- Carries the electrics inside a 400 V heater's hood and joins the mains earth to the cast base. Its face is reached from behind.
- Datum: three planes, namely the tops of the base's posts, the upright mounting face, and the machine's middle (+ toward the mains gland).
- Posts, M5, bare on top: 16 mm behind the face at ±37, 76 mm behind at ±26.
- On the face, as sideways/height: heat sink, M4, −60 and +74 at 71 and 121; terminal block, M4, 0 at 17 and 53; circuit board, M3, 9 mm off, −87, +32, +65 at 141 and −73, −10, +65 at 213.
- Current transformer, M4, lying flat: 26 and 58 behind, −19.
- Two M5 earth points.
- Looms pass 62 mm either side of the middle, 13 to 24 mm up.
- Hood sides: ±84 at 233 mm height, spreading 10.5° downward. The hood is lowered over the plate, and its foot flanges turn in to ±100.
- Heat sink and module weigh 0.55 kg.
- 400 yearly.

One bend gives both mounting faces: an upright wall and a shelf that stands on the four posts. The plate is laser-cut from 3 mm 5052, which takes the bend at 4 mm inside radius. It stays bare, so the screwed joint to the posts also carries the earth.

Parts go onto the wall from the rear, and nobody can hold a nut behind it. Eight clinch nuts therefore give the M4 threads, and clinched standoffs carry the board. The nuts' holes are drilled after bending, as one lies close to the bend.

Up to 42 mm above the posts the plate is only 90 mm wide, so the looms pass on both sides. Above that it widens to 196 mm for heat sink and board. From 114 mm up it narrows with the hood and keeps 8 mm from the outside of its walls.

Three pairs of slots hold cable ties. Two 5 mm holes take the earth studs.

The model, in OpenSCAD:

```openscad
// Chassis plate, in the machine's coordinates: the posts' tops are at z = 70, the mounting face is at x = -53 and looks to -x, and the mains gland is on the +y side.

$fn = 96;

SIDES = [-1, 1];
COARSE_5 = 6;  // M5 clearance hole in bent sheet
CLINCH_HOLE = 5.4;  // self-clinching M4 nut
STUD_HOLE = 5;  // self-clinching M5 stud
STANDOFF_HOLE = 4.2;  // self-clinching M3 standoff
LEAN = 10.5;  // of the hood's sides
SLOPE = tan(LEAN);
HOOD_X0 = -152;
HOOD_TOP = 303;
HOOD_HALF = 84;
CHASSIS_X = -53;
CHASSIS_X0 = -138;
CHASSIS_Z = 70;
CHASSIS_TOP = 292;
CHASSIS_T = 3;
CHASSIS_HALF = 98;
SHELF_HALF = 45;
SHOULDER_Z = 112;
CHASSIS_GAP = 8;
CHASSIS_BEND = 4;
CHASSIS_TIES = [[88, 122], [88, 184], [79, 228]];
TIE_SLOT = [7, 3];
TIE_BRIDGE = 8;
CHASSIS_SCREWS = [for (p = [[-129, 26], [-69, 37]], side = SIDES) [p[0], side * p[1]]];
SINK_Y = 7;
SINK_Z = 166;
SINK_FOOT_W = 14;
FINS = 13;
FIN_PITCH = 10;
FIN_SPAN = (FINS - 1) * FIN_PITCH;
SINK_SCREWS = [for (side = SIDES, end = SIDES) [side * (FIN_SPAN + SINK_FOOT_W) / 2, end * 25]];
BOARD_Z = 247;
BOARD_HOLES = [[-65, -36], [-32, -36], [87, -36], [-65, 36], [10, 36], [73, 36]];  // seen from the rear
TERMINAL_Z = 105;
TERMINAL_PITCH = 36;
SENSOR_AT = [-95, -19];
SENSOR_PITCH = 32;
EARTH_AT = [-127, 4];
BOND_AT = [-86, 30];
CORNER_R = 4;
eps = 0.1;

function hood_half(z) = HOOD_HALF + (HOOD_TOP - z) * SLOPE;

function arc(c, r, from, to, steps = 24) =
    [for (i = [0:steps]) let (a = from + (to - from) * i / steps) c + r * [cos(a), sin(a)]];

// Corners on the +x side, then their mirror images.
function both_sides(points) =
    concat(points, [for (i = [len(points) - 1:-1:0]) [-points[i][0], points[i][1]]]);

// The section of the bent sheet, in x and z.
module folded() {
    back = CHASSIS_X + CHASSIS_T;
    r = CHASSIS_BEND + CHASSIS_T;
    centre = [back - r, CHASSIS_Z + r];
    polygon(concat(
        [[CHASSIS_X0, CHASSIS_Z]],
        arc(centre, r, -90, 0),
        [[back, CHASSIS_TOP + 1], [CHASSIS_X, CHASSIS_TOP + 1]],
        arc(centre, CHASSIS_BEND, 0, -90),
        [[CHASSIS_X0, CHASSIS_Z + CHASSIS_T]]
    ));
}

module tie_slot() {
    hull()
        for (end = SIDES)
            translate([0, end * (TIE_SLOT[0] - TIE_SLOT[1]) / 2])
                circle(d = TIE_SLOT[1]);
}

// The outline of the plate, in y and z.
module end_view() {
    knee = HOOD_TOP - (CHASSIS_HALF + CHASSIS_GAP - HOOD_HALF) / SLOPE;
    difference() {
        offset(r = CORNER_R) offset(delta = -CORNER_R)
            offset(r = -CORNER_R) offset(delta = CORNER_R)
                polygon(both_sides([
                    [SHELF_HALF, 0],
                    [SHELF_HALF, SHOULDER_Z],
                    [CHASSIS_HALF, SHOULDER_Z],
                    [CHASSIS_HALF, knee],
                    [hood_half(CHASSIS_TOP) - CHASSIS_GAP, CHASSIS_TOP]
                ]));
        for (p = CHASSIS_TIES, side = SIDES)
            translate([p[0] + side * TIE_BRIDGE / 2, p[1]])
                tie_slot();
    }
}

module shelf_hole(p, d) {
    translate([p[0], p[1], CHASSIS_Z - eps])
        cylinder(d = d, h = CHASSIS_T + 2 * eps);
}

module wall_hole(y, z, d) {
    translate([CHASSIS_X - eps, y, z])
        rotate([0, 90, 0])
            cylinder(d = d, h = CHASSIS_T + 2 * eps);
}

// An upright wall for terminal block, heat sink and board, and a shelf for earth studs and current transformer.
module chassis_blank() {
    difference() {
        intersection() {
            rotate([90, 0, 0])
                linear_extrude(2 * (CHASSIS_HALF + 1), center = true)
                    folded();
            translate([HOOD_X0, 0, 0])
                rotate([90, 0, 90])
                    linear_extrude(-HOOD_X0)
                        end_view();
        }
        for (p = CHASSIS_SCREWS)
            shelf_hole(p, COARSE_5);
        for (p = [EARTH_AT, BOND_AT])
            shelf_hole(p, STUD_HOLE);
        for (p = BOARD_HOLES)
            wall_hole(-p[0], BOARD_Z + p[1], STANDOFF_HOLE);
    }
}

difference() {
    chassis_blank();
    // heat sink
    for (p = SINK_SCREWS)
        wall_hole(SINK_Y - p[0], SINK_Z + p[1], CLINCH_HOLE);
    // terminal block
    for (end = SIDES)
        wall_hole(0, TERMINAL_Z + end * TERMINAL_PITCH / 2, CLINCH_HOLE);
    // current transformer
    for (end = SIDES)
        shelf_hole(SENSOR_AT + [end * SENSOR_PITCH / 2, 0], CLINCH_HOLE);
}
```
